Three magnet blocks, 60 x 50 x 20 mm, keep a crawler's castor on the wall. This case holds them in place and shields them. They lie in a row across the machine at 68.4 mm pitch, their 50 mm sides fore and aft, against a steel yoke plate 238 x 60 that lies on top of the case. The yoke takes the 1,450 N pull. From the centre, it has M5 clearance holes at 110 mm each side, 21 fore and aft, and M8 clearance holes at 108 each side; the M8 screws come from below, and their 13 mm heads must bear on the yoke itself. The blocks go in singly from below, with the yoke already on, and are potted. The yoke pulls hard enough to crush a finger, so each block is let in on a brass jack screw, through an M6 thread in the yoke over the block's middle. A 1.2 mm armour sheet is then screwed on underneath. Weld beads 6 mm high pass below, from front or rear. Room: 50 mm forward, 60 back, 145 each side. 60 a year.

The yoke carries the pull, so the case only has to keep strong magnets apart and take knocks. It must not conduct the field, which points to aluminium; I mill 6061-T6 from a block in two set-ups on a five-axis machine, since the armour's threads lean 30 degrees.

Each block has its own through pocket with 0.4 mm of play, so a magnet can't jump sideways to its neighbour while it goes in. 8 mm walls stand between the pockets, 4.2 at the corner reliefs, which the square blocks need because a cutter leaves round corners. A 0.5 mm chamfer at the mouths guides them in. The case is 20.3 mm high, which leaves 0.3 for epoxy under the magnets.

Front and rear edges are ramps of 30 degrees, 12 mm long, that slide over beads. The armour's four M4 threads are in these slopes, where the screw heads stay clear of the wall. 14 mm holes let the M8 heads through to the yoke, and four M5 threads hold the yoke on.

The part in build123d (millimetres):

```python
"""Rear magnet case."""

import math
from functools import cache
from build123d import *

UP = (0, 0, 1)
SIDES = (1, -1)
HANGING = (Align.CENTER, Align.CENTER, Align.MAX)
PITCH = {3: 0.5, 4: 0.7, 5: 0.8, 6: 1, 8: 1.25, 16: 1.5, 20: 1.5, 25: 1.5}
COUNTERBORE = {4: 7.5, 5: 9.5, 6: 11, 8: 14}
DRILL_POINT = 140


def level(points, z):
    return [(p[0], p[1], z) for p in points]


def paired(points):
    """The points, and their mirror images on the left."""
    return [(side * p[0], *p[1:]) for side in SIDES for p in points]


EYE_X = 108
WALL_GAP = 11.5
SKID_T = 1.2
POTTING = 0.3
SOLE_Z = WALL_GAP + SKID_T
RAMP = 12
RAMP_ANGLE = 30
SKID_SCREW_AT = 8.5
RAMP_TOP = SOLE_Z + RAMP * math.tan(math.radians(RAMP_ANGLE))
MAGNET, MAGNET_Z, MAGNET_PLAY, MAGNET_LEAD_IN = (60, 50, 20), SOLE_Z + POTTING, 0.4, 0.5
COLUMN_PITCH = 68.4
YOKE_Z = MAGNET_Z + MAGNET[2]
TAIL_CASE_L = 238
TAIL_SOLE_W = 60
TAIL_SKID_SCREW_X = 68
TAIL_SCREWS = paired([(110, -21), (110, 21)])
POSTS = paired([(EYE_X, 0)])  # the M8 screws, which come from below, beside the magnets


def outline(plane, corners):
    """A polygon on a plane; a corner's third number is its radius."""
    if sum(a[0] * b[1] - a[1] * b[0] for a, b in zip(corners, [*corners[1:], corners[0]])) < 0:
        corners = corners[::-1]
    with BuildSketch(plane) as shape:
        Polygon(*[c[:2] for c in corners], align=None)
        for u, v, radius in (c for c in corners if len(c) > 2):
            fillet(shape.vertices().sort_by_distance((u, v, 0))[0], radius)
    return shape.sketch


def seats(points, way):
    """Places at these points whose z looks along way."""
    return [Location(Plane(p, z_dir=way)) for p in points]


def bore(points, way, d, depth):
    """Plain holes, entered from the side that way names; a through thread is one at the major diameter."""
    with Locations(*seats(points, way)):
        Cylinder(d / 2, depth, align=HANGING, mode=Mode.SUBTRACT)


def tap(points, way, m, depth):
    """Blind threads, drilled three pitches deeper."""
    core, drilled = (m - PITCH[m]) / 2, depth + 3 * PITCH[m]
    point = core / math.tan(math.radians(DRILL_POINT / 2))
    hole = Solid.revolve(Face(Wire.make_polygon([(r, 0, z) for r, z in ((0, 0), (m / 2, 0), (m / 2, -depth), (core, -depth), (core, -drilled), (0, -drilled - point))])), 360, Axis.Z)
    with Locations(*seats(points, way)):
        add(hole, mode=Mode.SUBTRACT)


def both(size):
    return -size / 2, size / 2


TAIL_MAGNETS = [(k * COLUMN_PITCH, 0) for k in (-1, 0, 1)]
TAIL_SOLE = both(TAIL_SOLE_W)


def on_ramp(sole, end, along, out=0):
    """(y, z) on the front (-1) or rear (1) ramp of a sole, so far along it and so far out from it."""
    rise = math.radians(RAMP_ANGLE)
    return sole[end > 0] + end * (along * math.cos(rise) + out * math.sin(rise)), SOLE_Z + along * math.sin(rise) - out * math.cos(rise)


def ramp_way(end):
    """The way that a ramp faces."""
    return 0, end * math.sin(math.radians(RAMP_ANGLE)), -math.cos(math.radians(RAMP_ANGLE))


def skid_screws(sole, x, end, out=0):
    return paired([(x, *on_ramp(sole, end, SKID_SCREW_AT, out))])


def sole_corners(sole):
    """The underside of a case, from front to rear."""
    return [(sole[0] - RAMP, RAMP_TOP), (sole[0], SOLE_Z), (sole[1], SOLE_Z), (sole[1] + RAMP, RAMP_TOP)]


def magnet_pockets(case, middles):
    """Through pockets, with a lead-in at the sole and corners that are relieved for the square blocks."""
    long, wide = (size + MAGNET_PLAY for size in MAGNET[:2])
    with BuildSketch(Plane.XY.offset(SOLE_Z)) as pockets:
        with Locations(*middles):
            Rectangle(long, wide)
            with GridLocations(long - 2.6, wide - 5.6, 2, 2):
                Circle(3.2)
    extrude(pockets.sketch, YOKE_Z - SOLE_Z, mode=Mode.SUBTRACT)
    chamfer([edge for mouth in case.faces().sort_by(Axis.Z)[0].inner_wires() for edge in mouth.edges()], MAGNET_LEAD_IN)


@cache
def make_rear_magnet_case():
    """Holds the magnets that keep the castor on the wall. x = y = 0 is its middle, y runs to the rear, and z = 0 lies 12.7 under its sole.
    On the machine it hangs 2.5 lower than WALL_GAP says, so the armour is 9 off the wall before the tyres give."""
    with BuildPart() as case:
        extrude(outline(Plane.YZ, sole_corners(TAIL_SOLE) + [(y, YOKE_Z) for y in both(TAIL_SOLE_W + 2 * RAMP)[::-1]]), TAIL_CASE_L / 2, both=True)
        magnet_pockets(case, TAIL_MAGNETS)
        bore(level(POSTS, YOKE_Z), UP, COUNTERBORE[8], YOKE_Z)  # the post screws' heads bear on the yoke itself
        tap(level(TAIL_SCREWS, YOKE_Z), UP, 5, 10)
        for end in SIDES:
            tap(skid_screws(TAIL_SOLE, TAIL_SKID_SCREW_X, end), ramp_way(end), 4, 8)
    return case.part


result = make_rear_magnet_case()
```
